Please design the member that carries one drone arm from its plug-in joint back to the frame. Yearly need: 1,800.

Datum: the joint's outer face; distances run inward along the arm's axis.
- The joint insert has a shoulder at 14 mm and a tail to 60 mm, which goes inside your piece. It holds a 35 mm bore, and its outside will be made to suit you. A 4 mm locating pin crosses at 36 mm, on one side only: below in half of the arms, above in the others.
- The frame block grips you from 162 to 192 mm, with 4 mm locating pins at 187 mm, above and below. It is bored to suit you.
- Three leads, the thickest 3.5 mm, run through the middle.

The rotor pulls up with 90 N, 458 mm outside the datum. Outside diameter is at most 45 mm; nothing may reach past 205 mm. It works inside a sealed hull.

Bending rules here: 90 N x 620 mm = 56 N·m where the spar leaves its block. Leads must pass through and an insert must fit inside, so a round tube does all three jobs.

Drawn 6061-T6 tube of 40 x 1 has a section modulus of 1,165 mm³, which gives 48 MPa. Its 38 mm bore leaves the insert a wall round its 35 mm bore.

The tube is sawn 183 mm long. It starts at the insert's shoulder and ends 5 mm past the block, so the whole grip is used. The pin holes are drilled and reamed in a jig: one pair through top and bottom for the block, and one in line with them, through one wall only, for the insert. All are 3.98 mm, a press fit on 4 mm dowels. They set both ends to the same angle while the glue cures.

The part in CadQuery (millimetres):

```python
"""Spar. Along z, from the joint's outer face at z = 0; inward is -z, and x is upright.
SPAR_FROM, BLOCK_R and JOINT_R are distances from the aircraft's middle."""

import cadquery as cq

DOWEL_D, DOWEL_L = 4, 6
DOWEL_SEAT = DOWEL_D - 0.02  # a press fit on an m6 dowel
SPAR_D, SPAR_WALL, SPAR_FROM = 40, 1, 120
BLOCK_R = 130
JOINT_R = 317  # face of the insert
THREAD_L = 14
KEY_AT = -36

spar = (
    cq.Workplane("XY", origin=(0, 0, -THREAD_L))
    .circle(SPAR_D / 2)
    .circle(SPAR_D / 2 - SPAR_WALL)
    .extrude(SPAR_FROM + THREAD_L - JOINT_R)
)
spar = spar.cut(
    cq.Workplane("YZ", origin=(0, 0, BLOCK_R - JOINT_R))
    .circle(DOWEL_SEAT / 2)
    .extrude(SPAR_D, both=True)
)
spar = spar.cut(
    cq.Workplane("YZ", origin=(SPAR_D / 2, 0, KEY_AT))
    .circle(DOWEL_SEAT / 2)
    .extrude(-DOWEL_L)
)

result = spar
```
